A spraying drone's 16 L tank is filled through a wide neck with a screw cap. Liquid sloshes against the cap in flight, and this part keeps it in.

- The neck's top is a flat ring, 104 mm inside and 117 mm outside.
- With the cap screwed home, its flat underside stands 2 mm above that ring.
- Behind its thread, which is about 117 mm inside, the cap has a groove 120.4 mm in diameter and 4 mm high, in which the part must stay when the cap is off.
- The cap turns on the part every time it is closed, by hand, many times a day.
- The liquid is water with crop chemicals, at almost no pressure.
- 400 a year.

The cap is closed by hand and the pressure is slight, so the seal should be soft. Closed-cell EPDM sponge yields easily and doesn't soak up liquid.

A 3 mm sheet in a 2 mm gap is squeezed by a third. That takes up unevenness in a large plastic neck without making the cap stiff to turn.

The ring is 120.5 mm outside and just fills the cap's groove. So slight an excess gives soft sponge no grip, and the cutting tolerance can use it up. What keeps the ring in is the cap's thread, which stands nearly 2 mm inward under its edge. It needs no glue, and can be pulled out past the thread for washing or replacement. Its 104 mm bore is flush with the neck's mouth: the whole sealing face is covered and nothing hangs over the opening.

At 400 a year it is laser-cut from flat sheet, which needs no die.

The part in FreeCAD (millimetres):

```python
"""Cap seal."""

import FreeCAD as App
import Part
from FreeCAD import Vector

NECK_D = 120
FILLER_BORE = 104
CAP_SEAL_T = 3

CAP_RELIEF = (NECK_D + 0.4, 4)  # behind the thread; it keeps the seal

seal = Part.makeCylinder(CAP_RELIEF[0] / 2 + 0.04, CAP_SEAL_T)
bore = Part.makeCylinder(FILLER_BORE / 2, CAP_SEAL_T + 2, Vector(0, 0, -1))
seal = seal.cut(bore)

result = seal
Part.show(result)
```
